Two halves of a pipe clamp each turn on their own pin. This piece ties the pins together, so that the clamp can open wide and its halves can shift sideways to centre themselves.

- Pins: 4.95 mm across, parallel, 14 mm between centres. The piece must turn freely on both, through about 190°.
- It works in a slot in each half, 3.3 mm wide at the pin and wider away from it. The slot's end wall lies 6.5 mm from the pin's centre.
- Tension when the clamp is overtightened: 1.88 kN.
- Surroundings: room air, isopropanol wipes, bakes at 150 °C.
- Needed: 50,000 a year.

A flat strip with two holes does this job, and at 50,000 a year it is pierced and blanked from S355 strip. The 3.3 mm slot sets the thickness: 3 mm leaves 0.3 mm for plating and free movement.

The ends are round about each pin, 11.2 mm across. That radius of 5.6 mm passes the slot's end wall with 0.9 mm to spare. It also leaves 3 mm of metal around each hole, one strip thickness, which is what clean piercing wants. The holes are 5.15 mm, so there is 0.2 mm of play on the pins before plating.

Beside a hole the section is (11.2 − 5.15) × 3 = 18 mm², so 1.88 kN gives 104 MPa, under a third of the steel's yield. Tumbling takes off the burrs, and nickel plating keeps rust away in room air.

The model, in CadQuery:

```python
"""Link."""

import cadquery as cq

HINGE_Z = 7
LINK_T = 3
LINK_W = 11.2
LINK_HOLE = 5.15  # punched

link = (
    cq.Workplane("XY")
    .slot2D(2 * HINGE_Z + LINK_W, LINK_W, 90)
    .pushPoints([(0, -HINGE_Z), (0, HINGE_Z)])
    .circle(LINK_HOLE / 2)
    .extrude(LINK_T / 2, both=True)
)

result = link
```
